- Lets a lens plate slide by hand along a fixed steel rod in a stage spotlight; two of them, 76 mm apart, guide each plate.
- Rod: 8 mm, ground.
- Plate: 2 mm sheet, up to 2.15 with its coat, with a 14.3 mm hole square to the rod.
- The hand pushes with up to 20 N, 36 mm to the side of the rods. The plate must not jam.
- Room along the rod: 18 mm on each side of the plate, since a second plate runs on the same rods.
- Dry and dusty, no oil near the lenses, warm air.
- 6,000 a year.

Oil is ruled out, so the bush is acetal, which runs dry on steel. It is turned, bored and grooved in one chucking, which keeps the bore true to the seat.

Length decides whether it jams. With friction of 0.2 and a push 36 mm off the rod, the guide must be longer than 2 x 0.2 x 36 = 14 mm. I make it 24 mm: 11 behind the plate's seat and 13 ahead, inside the 18 mm on each side.

The bore is 8.1 mm for a free fit. An 18 mm collar stops against one face of the plate, and the 14 mm body passes through the hole with 0.3 mm of play, which lets two bushes line up with their rods. A groove 2.3 mm from the collar takes a 12 mm E-clip on the other face. Under the groove 1.95 mm of wall remains. A small chamfer leads the front end into the hole.

The part in FreeCAD (millimetres):

```python
"""Bush."""

import FreeCAD as App
import Part
from FreeCAD import Vector

bush_d, bush_collar, bush_back, bush_front, bush_neck, bush_bore, clip_groove = 14, 18, 11, 13, 2.3, 8.1, (12, 1.35)

r, groove_r, groove_z = bush_d / 2, clip_groove[0] / 2, bush_neck + clip_groove[1]

# half section in (r, z), turned about z
section = [
    (bush_bore / 2, -bush_back),
    (bush_collar / 2, -bush_back),
    (bush_collar / 2, 0),
    (r, 0),
    (r, bush_neck),
    (groove_r, bush_neck),
    (groove_r, groove_z),
    (r, groove_z),
    (r, bush_front - 0.5),
    (r - 0.5, bush_front),
    (bush_bore / 2, bush_front),
]
profile = Part.makePolygon([Vector(x, 0, z) for x, z in section + section[:1]])
result = Part.Face(profile).revolve(Vector(0, 0, 0), Vector(0, 0, 1), 360)

Part.show(result)
```
